This is the front left corner post of a welded equipment station that is craned with 2000 kg aboard. Heights are from the post's foot.

- The post runs from 0 to 1660 mm, in a frame of 60 mm square members.
- Rails butt against its inner side at 0–60, 725–785 and 1600–1660 mm, and against its rear side at 0–60, 800–860 and 1600–1660 mm. The one at 725–785 mm stands 5 mm further back than the post, so its rear wall overhangs.
- A lifting lug is welded round the top 70 mm. With two lugs carrying the load, it pulls 9.8 kN, at an eye that lies 33 mm off the post's axis one way and 16 mm the other.
- A 2 mm front sheet is held by M5 screws on the post's centreline at 815, 950, 1270 and 1555 mm. The back of the joint can't be reached once the frame is welded.
- Outdoor use.
- 60 a year.

The screws decide the wall, not the crane. A 60 × 60 mm tube with 5 mm walls has about 1050 mm² of section, so 9.8 kN pulls it with only 9 MPa. The eye is off the axis, which bends the post too; if it took all of that bending alone, the stress would still stay under 40 MPa, against a yield of 235 MPa. But nobody can hold a nut inside the closed tube, so the screws need threads in the wall itself. 5 mm gives an M5 thread about six turns.

S235 square tube welds readily and matches the rails in size. It is sawn square at 1660 mm. The four holes are drilled and tapped in a jig through the front wall only, at the sheet's own heights. The rails and the lug need no holes, slots or notches, because they are welded to the outside. The flats are only 44 mm wide, so at the rails' side walls the weld fills the gap over the rounded corners. The rail at 725–785 mm is welded on three sides only, as its rear wall overhangs.

CAD program (OpenSCAD, mm):

```openscad
// Left post.

$fn = 96;

BASE_Z = 100;
TOP_Z = 1760;
TUBE = 60;
TUBE_WALL = 5;
TUBE_R = 8;
PANEL_T = 2;

SURROUND_SEATS = [915, 1050, 1370, 1655];  // heights above the floor
SCREW_HOLE = 5;


module rounded_square(size, r) {
    offset(r = r)
        square(size - 2 * r, center = true);
}

// Holes under seats, through the panel and the front wall of the post.
module holes(seats, d, depth) {
    for (z = seats)
        translate([0, -TUBE / 2 - PANEL_T, z - BASE_Z])
            rotate([-90, 0, 0])
                cylinder(d = d, h = depth);
}

module square_tube(length, size = TUBE, wall = TUBE_WALL, r = TUBE_R) {
    linear_extrude(height = length)
        difference() {
            rounded_square(size, r);
            rounded_square(size - 2 * wall, r - wall);
        }
}


difference() {
    square_tube(TOP_Z - BASE_Z);
    holes(SURROUND_SEATS, SCREW_HOLE, PANEL_T + TUBE_WALL + 1);
}
```
